- Cross wall in a small boat's plastic hull; it ties two outrigger brackets together and carries electronics.
- Datum: centreline and the keel's outside.
- The hull's inside is 157 mm from the centreline at 75 mm up, and flares 17°. The deck's underside is at 293 mm.
- Each side has three M6 bolts at 49, 75 and 101 mm up, 20 mm ahead of the wall's after face, with a 27 mm wide backing bar inside.
- A bracket brings about 90 N·m, or 1.7 kN on its outer bolt.
- Battery tray: M5 at x = ±70, 48 mm up. Keel plate: M5 screws at x = ±28, same height.
- Three modules centred at x = 0 and ±90, 86 mm up, with M4 at ±37 mm. Electronics box centred 192 mm up, with M4 at ±125 and ±30 mm.
- A hand must reach nuts in the bow with the box off.
- Damp air. 60 a year.

Sheet metal suits a wall full of holes at 60 a year. I laser-cut 3 mm 5052 and bend a flange along each side to lie on the flared hull.

The flanges are 40 mm deep. The bend ends 6 mm from the after face and the backing bar starts at 6.5 mm, so the bar lies flat. The bolt holes are drilled after bending.

The bracket's 90 N·m bends the band between the flanges: at a 40 mm window the outer bolt's pull crosses on one side and an equal push on the other. The narrower side, above the window, is about 20 mm high: 1,700 / (20 × 3) = 28 MPa, where 5052-H32 yields at about 190.

The hand slot, 190 × 72 mm, lies above that band and behind the electronics box. Two 40 mm windows behind the outer modules save weight.

Screws that can be reached only from one side need fixed nuts. The sheet has 5.4 mm holes for M4 clinch nuts and 6.4 mm holes for M5, and it stays bare for them. The keel plate's screws pass through 6.6 mm holes.

The model, in CadQuery:

```python
"""Forward bulkhead.

x to port from the centreline, y up from 370 mm below the keel's outside, z forward from the wall's after face.
"""

import math
import cadquery as cq

skin = 3
glue_line = 0.4
half_beam = 190
skirt_z = 524
rim_z = 550
flare = 17
rim_draft = 1.5
skirt_draft = 3
hull_half = half_beam - skin - glue_line - (rim_z - skirt_z) * (math.tan(math.radians(rim_draft)) + math.tan(math.radians(skirt_draft)))
bolt_zs = (419, 445, 471)
stem_plate_xs = (28, -28)
bulkhead_t, bulkhead_flange, bulkhead_back = 3, 40, 20  # the web's after face lies this far aft of the bolts
bulkhead_bottom, bulkhead_top, bulkhead_half, flange_from, flange_to = 396, 614, 142, 403, 495
tray_bolt_xs, tray_bolt_z = (70, -70), 418
clinch_holes = {4: 5.4, 5: 6.4}
hand_hole_at = (0, 557)
hand_hole_size = (190, 72)
module_window_d = 40
module_size, receiver_at, sounder_at, radio_at = (62, 48, 26, (37, 0)), (90, 456), (0, 456), (-90, 456)
box_z = 562
box_ear = (125, 30)
clear = {3: 3.4, 4: 4.5, 5: 5.5, 6: 6.6, 8: 9}


def tan(degrees):
    return math.tan(math.radians(degrees))


def flange(start, end, t, height):
    """A flange bent up at one thickness' radius, to the right of the line where the flat ends."""
    start, run = cq.Vector(*start), cq.Vector(*end) - cq.Vector(*start)
    c = math.sqrt(0.5)
    return (
        cq.Workplane(cq.Plane(origin=start, xDir=run.cross(cq.Vector(0, 0, 1)), normal=run * -1))
        .moveTo(0, 0)
        .threePointArc((2 * t * c, 2 * t * (1 - c)), (2 * t, 2 * t))
        .lineTo(2 * t, height)
        .lineTo(t, height)
        .lineTo(t, 2 * t)
        .threePointArc((t * c, t * (2 - c)), (0, t))
        .close()
        .extrude(-run.Length)
    )


sides = (1, -1)  # port, starboard
hull_side = lambda z: hull_half - (skirt_z - z) * tan(flare)


def ears(at, size):
    return [(at[0] + way * size[3][0], at[1] + way * size[3][1]) for way in (1, -1)]


box_ears = [(a * box_ear[0], b * box_ear[1]) for a in (1, -1) for b in (1, -1)]
forward_screws = [p for at in (receiver_at, sounder_at, radio_at) for p in ears(at, module_size)] + [(x, box_z + z) for x, z in box_ears]


def bulkhead_edge(z):
    """Where the web's flat ends, so that the flange lies on the hull's inside."""
    edge = cq.Vector(hull_side(z), z, 0) - cq.Vector(1, -tan(flare), 0).normalized() * (skin + 2 * bulkhead_t)
    return edge.x, edge.y


def forward_web():
    """With the electronics box off, a hand reaches the bow's nuts and bolts through it."""
    low, high = bulkhead_edge(flange_from), bulkhead_edge(flange_to)
    half = [(low[0] - 16, bulkhead_bottom), (low[0] - 4, low[1]), low, high, (high[0] - 5, high[1] + 1.5), (bulkhead_half, high[1] + 28), (bulkhead_half, bulkhead_top)]
    corners = [(s * x, z) for s in sides for x, z in (half[0], half[5], half[6])]
    return (
        cq.Workplane("XY")
        .polyline(half + [(-x, z) for x, z in half[::-1]])
        .close()
        .pushPoints(forward_screws)
        .circle(clinch_holes[4] / 2)
        .pushPoints([(x, tray_bolt_z) for x in tray_bolt_xs])
        .circle(clinch_holes[5] / 2)
        .pushPoints([hand_hole_at])
        .slot2D(*hand_hole_size)
        .pushPoints([receiver_at, radio_at])
        .circle(module_window_d / 2)
        .pushPoints([(x, tray_bolt_z) for x in stem_plate_xs])
        .circle(clear[6] / 2)
        .extrude(bulkhead_t)
        .edges("|Z")
        .filter(lambda e: any(math.dist((e.Center().x, e.Center().y), p) < 1e-3 for p in corners))
        .fillet(10)
    )


web = forward_web()

port_flange = flange(bulkhead_edge(flange_from), bulkhead_edge(flange_to), bulkhead_t, bulkhead_flange)
for z in bolt_zs:
    bolt_plane = cq.Plane(origin=(hull_side(z), z, bulkhead_back), xDir=(0, 0, 1), normal=(1, -tan(flare), 0))
    port_flange = port_flange.cut(cq.Workplane(bolt_plane).circle(clear[6] / 2).extrude(-(skin + bulkhead_t + 1)))

result = web.union(port_flange).union(port_flange.mirror("YZ"))
```
